A vehicle carries a small laser scanner on each of two arms at its front. This part joins scanner to arm; the shop needs 10 a year. Datum: middle of the part's underside, x across the arm, y along it.

- Arm below: 25 mm wide, flat on top, with M5 clearance holes at y = ±20 on its centreline. The screws come up from inside the arm and reach 10 mm beyond its top.
- Scanner above: 50 × 50 mm base centred at y = -9, with M3 threads 9 mm deep at x = ±20, y = -9. It weighs 0.13 kg.
- The scanner must come off without loosening the arm's screws.
- The mount must not let the scanner rock on rough ground.
- Rain and mud.

The scanner's screws are 40 mm apart and the arm is only 25 mm wide, so the block has to spread from one to the other. It is 56 × 70 mm, which supports the whole 50 mm base and both arm screws.

Two M5 threads run up from the underside. They are 12 mm deep, for screws that enter by 10 mm. The scanner's M3 screws pass right through 3.4 mm holes from below. Their heads sit beside the arm, nearly 5 mm clear of it, so the scanner can be taken off alone.

Height follows from a standard screw: 23 mm of block leaves 7 mm of an M3 × 30 in the scanner's 9 mm threads. A solid block this thick does not flex under 0.13 kg.

I mill it from 6061-T6 flat bar, underside first, with 3 mm corner radii. Bare 6061 stands the weather.

The part in CadQuery (millimetres):

```python
"""Scanner block."""

import cadquery as cq

arm_screw_ys = (595, 635)
block, block_y, scanner_y, scanner_screw_x = (56, 70, 23), 615, 606, 20
pitch = {3: 0.5, 4: 0.7, 5: 0.8, 6: 1, 8: 1.25, 10: 1.5}
core = {3: 2.5, 4: 3.3, 5: 4.2, 6: 5, 8: 6.8, 10: 8.5}
clear = {3: 3.4, 4: 4.5, 5: 5.5, 6: 6.6, 8: 9, 10: 11}


def tapped(size, tap_depth):
    """A tapped hole up from z = 0, with its drill point."""
    r, depth = core[size] / 2, tap_depth + 4 * pitch[size]
    return (
        cq.Workplane("XZ")
        .polyline([
            (0, 0),
            (size / 2, 0),
            (size / 2, tap_depth),
            (r, tap_depth),
            (r, depth),
            (0, depth + 0.6 * r),
        ])
        .close()
        .revolve(360, (0, 0), (0, 1))
    )


part = (
    cq.Workplane("XY")
    .box(*block, centered=(True, True, False))
    .edges("|Z")
    .fillet(3)
)

block_tap = tapped(5, 12)
for y in arm_screw_ys:
    part = part.cut(block_tap.translate((0, y - block_y, 0)))

scanner_holes = [(-scanner_screw_x, 0), (scanner_screw_x, 0)]
result = (
    part.faces(">Z")
    .workplane(origin=(0, scanner_y - block_y, block[2]))
    .pushPoints(scanner_holes)
    .hole(clear[3])
)
```
